Design the roller that runs along a cart's steel guide rail while a tow tractor drives underneath, and then keeps the cart in line. Two per tractor, 600 a year.

It turns on a fixed vertical steel journal, 12.8 mm in diameter and 23.5 mm long, between a 22 mm shoulder below and a 16 mm washer above. The shoulder is the datum. The rail's face is 34 mm from the axis and starts 9 mm above the shoulder, running up past the roller. Leave 5 to 10 mm of play to the rail, so that the tractor can enter without rubbing. The tractor's deck is 11 mm below the shoulder.

Side load reaches 340 N. There is no grease, the rails are painted, and they must not be scraped.

It must run dry on steel and spare the paint, so I turn it from acetal rod and ream the bore to 13 mm. No bearing is needed: 340 N over the journal is 340 / (12.8 × 22) = 1.2 MPa.

The outside is 54 mm, which leaves 7 mm to the rail. The large diameter also keeps it rolling instead of skidding. With friction of 0.3 at the journal, the drag at the rim is only 0.3 × 12.8 / 54 = 0.07 of the load.

Height is 23 mm, for 0.5 mm of end play under the washer. Both rims are rounded to 4 mm, so no sharp edge meets the rail as the tractor drives in. Above the rail's lower edge, 10 mm of straight face still bears on it. Small chamfers at the bore keep its edges off the shoulder's corner.

The model, in CadQuery:

```python
"""Guide roller."""

import cadquery as cq

LEAD_IN = 0.5
ROLLER_D = 54
ROLLER_H = 23
POST_JOURNAL_D = 13

roller = (
    cq.Workplane("XY")
    .circle(ROLLER_D / 2)
    .circle(POST_JOURNAL_D / 2)
    .extrude(ROLLER_H)
    .edges(cq.selectors.RadiusNthSelector(0))
    .chamfer(LEAD_IN)
    .edges(cq.selectors.RadiusNthSelector(-1))
    .fillet(4)
)

result = roller
```
